Bolts pass right through the roof beams of a welded machine frame, and this part keeps them from crushing the beam. The beams are square steel tube, 45 × 45 mm with 3 mm walls. At four places an M8 cap screw with a 13 mm head enters from above, is tightened to about 12 kN, and carries a hanging robot arm; at three more an M6 screw comes from below. The lower wall has a 9 mm hole, and the upper wall can be opened as far as needed. The frame is powder-coated after welding. Seven go into each machine, 210 a year.

A 3 mm tube wall would dent under 12 kN, so the force needs a solid path from the screw head to the lower wall. A plain steel sleeve gives it.

It stands on the inside of the lower wall and ends flush with the beam's top, so it is 45 − 3 = 42 mm long. The 9 mm bore clears M8 and continues the hole below. With 14 mm outside, the 13 mm head rests wholly on the sleeve.

The section is π/4 × (14² − 9²) = 90 mm², so 12 kN gives 133 N/mm². Under the head, where only 69 mm² bear, it is 174 N/mm², still below the 235 at which S235 yields. The M6 places take the same piece, which saves a second kind.

It is sawn from tube, dropped in through the upper wall and welded there. The weld runs only (14 − 13) / 2 = 0.5 mm outside the M8 screw's head, so it must be ground flush with the beam's top; a bead left standing would hold the head off the sleeve. Mild steel welds to the frame and is coated with it.

CAD program (CadQuery, mm):

```python
"""Beam sleeve."""

import cadquery as cq

TUBE = 45
TUBE_WALL = 3
SLEEVE_D = 14  # sleeves in the arm beams and the header beam take the bolts' clamping force
CLEAR = {2.5: 2.9, 3: 3.4, 4: 4.5, 5: 5.5, 6: 6.6, 8: 9, 10: 11}  # clearance holes

sleeve = (
    cq.Workplane("XY")
    .circle(SLEEVE_D / 2)
    .circle(CLEAR[8] / 2)
    .extrude(TUBE - TUBE_WALL)
)

result = sleeve
```
